- Job: covers the opening through which a robot's back-up cells are changed, perhaps once in some years, by a dealer with hand tools.
- Datum: centre of the opening, 44 wide and 62 high, in a flat steel plate.
- M4 threads in the plate at x ±14, y ±38.
- Between lid and plate lies a flat rubber gasket, 1.5 thick, to be squeezed to 1.2.
- Free space on the plate: 28 to either side of the datum and 50 up or down; sockets and screws stand beyond. From 13 above the plate, a socket's levers reach in to x 21.5.
- Four M3 threads for the board behind come through the plate at x ±25.5, y 29.5 and -49.5. They are sealed from behind.
- IP54, dust and coolant splashes. No load but the gasket's.
- 400 a year.

A flat plate does this job, so I laser-cut it from 5052 sheet, tumble the edges and powder-coat it. There is nothing to bend and no tool to pay for.

At 54 × 90 it overlaps the opening by 5 mm at the sides and 14 mm at the ends. The ends need the extra because the screws stand there, with 4.75 mm of sealing land between each 4.5 mm hole and the opening. Between the upper two M3 threads and the opening it is 2 mm.

The long sides have no screws for 76 mm, so the lid itself must press the gasket there. That is why it is 6 mm thick and not thin sheet. Solid rubber takes about 1 MPa to squeeze by a fifth, which makes 10 N per mm of length on the two 5 mm sides together. Under that a 3 mm lid would bow by 5 × 10 × 76⁴ / (384 × 70,000 × 121.5) = 0.5 mm. The whole squeeze is only 0.3 mm, so the gasket would be left almost loose in the middle and coolant could get in. At 6 mm the bow is 0.06 mm. The lid takes M4 × 12 screws. Their heads end 9.4 mm above the plate, below the socket's levers, and the lid slides out sideways from under these. The corners are rounded to 5 mm for the hand that takes it off.

CAD program (CadQuery, mm):

```python
"""Battery lid."""

import cadquery as cq

CLEAR = {2: 2.4, 3: 3.4, 4: 4.5, 5: 5.5, 6: 6.6, 8: 9, 10: 11, 12: 13.5, 14: 15.5}


def corners(u, v):
    return (u, v), (-u, v), (-u, -v), (u, -v)


LID_SIZE = (54, 90, 5)
LID_THICK = 6  # at 3 it would bow between the screws and leave the gasket loose
LID_SCREWS = corners(14, 38)

width, height, radius = LID_SIZE

result = (
    cq.Workplane("XY")
    .box(width, height, LID_THICK, centered=(True, True, False))
    .edges("|Z")
    .fillet(radius)
    .faces(">Z")
    .workplane(origin=(0, 0, LID_THICK))
    .pushPoints(LID_SCREWS)
    .hole(CLEAR[4])
)
```
